Each end of an open drive belt has to be held on a slide's carriage, and this piece grips its teeth from below while a separate cap presses on its back. The belt is 30 mm wide, with teeth at 5 mm pitch, 1.2 mm high and 2.4 mm wide at the tip, and pulls with 950 N at rest and up to 2 kN at a stall; the lands between its teeth must lie 7 mm above the floor of a nest in the carriage, 56.2 by 54.2 mm and 1.5 mm deep with 4 mm corners. Four M4 threads in that floor, 15 mm either way along the belt and 22 mm either way across it, take the screws that also hold the cap; 800 a year.

Eleven grooves fit in the nest's length, so at a stall each tooth carries 2000 / 11 = 180 N. The cap has to keep the teeth seated under that load, and a pull test should confirm the grip.

The clamp is a 6061-T6 plate, 56 by 54 by 7 mm, which leaves 0.2 mm of play in the nest. Its end bears on the nest's edge over about 46 by 1 mm, allowing for rounded corners and a chamfer: some 43 MPa, so the screws need not carry the pull.

The grooves are 1.3 mm deep, 0.1 mm more than the teeth, so the belt rests on its lands. Each is slotted 2.4 mm wide at the floor, and its flanks are then opened at 30° with a pointed mill. The grooves run a little past the belt's edges, so their round ends stay clear of the teeth. Four 4.5 mm holes pass the screws beside the belt.

The model, in build123d:

```python
"""Belt clamp. The belt's teeth lie in the cross grooves."""

import math
from build123d import *

AXIS_Z = 96  # height of the axes of the belt's pulleys, from the same zero as DECK_Z
CLEARANCE = {4: 4.5, 5: 5.5, 6: 6.6, 8: 9.0}
DECK_Z = 109
PITCH = 5
TOOTH_TIP = 2.4
CORD = 0.6
MAIN_TEETH = 24
MAIN_BELT_W = 30


def pitch_r(teeth):
    return teeth * PITCH / (2 * math.pi)


def tip_r(teeth):
    return pitch_r(teeth) - CORD


CLAMP_TEETH = 11
CLAMP_W = 54
CLAMP_R = 4
CLAMP_L = CLAMP_TEETH * PITCH + 1
NEST_Z = DECK_Z - 1.5
CLAMP_T = AXIS_Z + tip_r(MAIN_TEETH) - NEST_Z
CLAMP_DEPTH, CLAMP_FLANK = 1.3, 30
CLAMP_HOLES = [(x, y) for x in (-15, 15) for y in (-22, 22)]
CAP_CHANNEL = MAIN_BELT_W + 1
TOP = (Align.CENTER, Align.CENTER, Align.MAX)


def bored(d, depth, lead_in=0):
    """A plain hole at the current locations, with a chamfer at its mouth."""
    Cylinder(d / 2, depth, align=TOP, mode=Mode.SUBTRACT)
    if lead_in:
        Cone(d / 2, d / 2 + lead_in, lead_in, align=TOP, mode=Mode.SUBTRACT)


with BuildPart() as part:
    with BuildSketch():
        RectangleRounded(CLAMP_L, CLAMP_W, CLAMP_R)
    extrude(amount=CLAMP_T)
    with BuildSketch(Plane.XY.offset(CLAMP_T - CLAMP_DEPTH)):
        with GridLocations(PITCH, 0, CLAMP_TEETH, 1):
            SlotCenterToCenter(CAP_CHANNEL, TOOTH_TIP, rotation=90)
    extrude(amount=CLAMP_DEPTH, taper=-CLAMP_FLANK, mode=Mode.SUBTRACT)
    with Locations(*[(x, y, CLAMP_T) for x, y in CLAMP_HOLES]):
        bored(CLEARANCE[4], CLAMP_T)

result = part.part
```
